Above each pole of a circuit breaker stands an arc chute: an insulating box, open below and above, that holds steel plates in the arc's path. Please design its wall, split upright so that the plates can be loaded from the side.

Datum: centre of the chamber's mouth, in the casing's top face. x is across, y rearward, z up.

- The mouth is 83 mm in x and 127 in y; no gas may pass round the chute. Below it, screw bosses on the chamber's side walls reach in to 38.3 mm from x = 0 at z = −17, and to 37.8 mm at z = −59. Poles are 95 mm apart.
- Fifteen plates, 69.8 wide and 2 thick, stand from z = −63 to 9, at 7 mm pitch from y = −52.5 to 45.5.
- Above them lie two baffles, 69.8 × 112 × 3, with undersides at z = 12 and 18.5, and a 1 mm screen of the same outline at 23.7.
- A lid with a hollow of 77 × 125 mm, closed at z = 27.3, goes over the top.
- Four M5 screws at (±25, ±71) clamp lid and chute down.

It meets arc heat and a burst of pressure. There are four chutes in a breaker: 12,000 a year.

Arc heat rules out a plastic that melts, so the wall is compression moulded in BMC, a glass-filled polyester.

Both halves are the same part, one turned by 180°, and 24,000 a year come from one design. That is why there are sixteen plate grooves for fifteen plates: the end groove must exist at both ends. One end wall has a 2 mm tongue and the other a matching rebate, so the halves lap and the joint has no straight way through.

- The side wall is 6 mm thick. Grooves 3 mm deep and 2.2 wide hold the plates by their edges.
- Three level grooves above take the baffles and the screen.
- A 5 mm flange, 90 × 154 mm over both halves, covers the mouth all round and carries the screws.
- The outside drafts both ways from the flange. Downward, its 38 mm from the middle shrink to 37.8 at the upper bosses and 37.4 at the lower ones, which clears them by 0.5 and 0.4 mm. The grooved inside is formed by a slide that moves sideways.

The part in FreeCAD (millimetres):

```python
"""Chute half. Drawn along z from its flange, which shuts the chamber's mouth all round; a slide forms the inside. The two halves lap at each end. Here the casing's top face, the brief's z = 0, is z = 311."""

import math
import FreeCAD as App
import Part
from FreeCAD import Vector


def row(count, pitch, middle=0):
    return [middle + (i - (count - 1) / 2) * pitch for i in range(count)]


SIDES = (-1, 1)
DRAFT = 1
DEEP_DRAFT = 0.6
CASE_TOP = 311
CHUTE_HALF = 38
CHUTE_END = 62
CHUTE_Z = (242, 338)
CHUTE_FLANGE = 45
CHUTE_EAR = 77
EAR_T = 5
CHUTE_SCREWS = [(s * 25, t * 71) for t in SIDES for s in SIDES]
GROOVE_Y, SPLITTER_Z, SPLITTER_T, SPLITTER_HALF = row(16, 7), (248, 320), 2, 34.9
BAFFLE_Z = (323, 329.5)
BAFFLE_T = 3
BAFFLE_END = 56
CHUTE_WALL = 4
CHUTE_LAP = 2
SCREEN_Z = 334.7
SCREEN_T = 1


def pad(half_x, half_y, radius, start, end, draft):
    """A rounded block about the z axis; draft narrows it towards the end."""
    sections = []
    for z in (start, end):
        inset = abs(z - start) * math.tan(math.radians(draft))
        arcs = [Part.makeCircle(radius - inset, Vector(s * (half_x - radius), t * (half_y - radius), z),
                                Vector(0, 0, 1), angle, angle + 90)
                for s, t, angle in ((1, 1, 0), (-1, 1, 90), (-1, -1, 180), (1, -1, 270))]
        edges = []
        for a, b in zip(arcs, arcs[1:] + arcs[:1]):
            edges += [a, Part.makeLine(a.valueAt(a.LastParameter), b.valueAt(b.FirstParameter))]
        sections.append(Part.Wire(edges))
    return Part.makeLoft(sections, True, True)


lean, inside, end = CHUTE_HALF * math.tan(math.radians(DRAFT)), CHUTE_HALF - 6, CHUTE_END - CHUTE_WALL
lap = end + 1.6

lower, upper = [pad(CHUTE_HALF, CHUTE_END, 3, CASE_TOP, z, DEEP_DRAFT) for z in CHUTE_Z]
flange = pad(CHUTE_FLANGE, CHUTE_EAR, 4, CASE_TOP, CASE_TOP + EAR_T, DRAFT)
half = lower.fuse([upper, flange]).removeSplitter()

corners = [(0, -80), (0, -lap - 0.1), (CHUTE_LAP + 0.1, -lap - 0.1), (CHUTE_LAP + 0.1, -end), (inside, lean - end), (inside, end - lean),
           (-CHUTE_LAP, end), (-CHUTE_LAP, lap), (0, lap), (0, 80), (-50, 80), (-50, -80)]
profile = Part.makePolygon([Vector(x, y, CHUTE_Z[0]) for x, y in corners + corners[:1]])
half = half.cut(Part.Face(profile).extrude(Vector(0, 0, CHUTE_Z[1] - CHUTE_Z[0])))

depth = SPLITTER_HALF + 0.1 - inside
pockets = [Part.makeBox(depth, SPLITTER_T + 0.2, SPLITTER_Z[1] - SPLITTER_Z[0] + 0.2,
                        Vector(inside, y - SPLITTER_T / 2 - 0.1, SPLITTER_Z[0]))
           for y in GROOVE_Y]
for z, thickness in (*((z, BAFFLE_T) for z in BAFFLE_Z), (SCREEN_Z, SCREEN_T)):
    pockets.append(Part.makeBox(depth, 2 * (BAFFLE_END + 0.1), thickness + 0.2, Vector(inside, -BAFFLE_END - 0.1, z)))
for x, y in CHUTE_SCREWS:
    pockets.append(Part.makeCone(5.5 / 2, 5.5 / 2 - EAR_T * math.tan(math.radians(DEEP_DRAFT)), EAR_T,
                                 Vector(x, y, CASE_TOP + EAR_T), Vector(0, 0, -1)))

result = half.cut(pockets).removeSplitter()
Part.show(result)
```
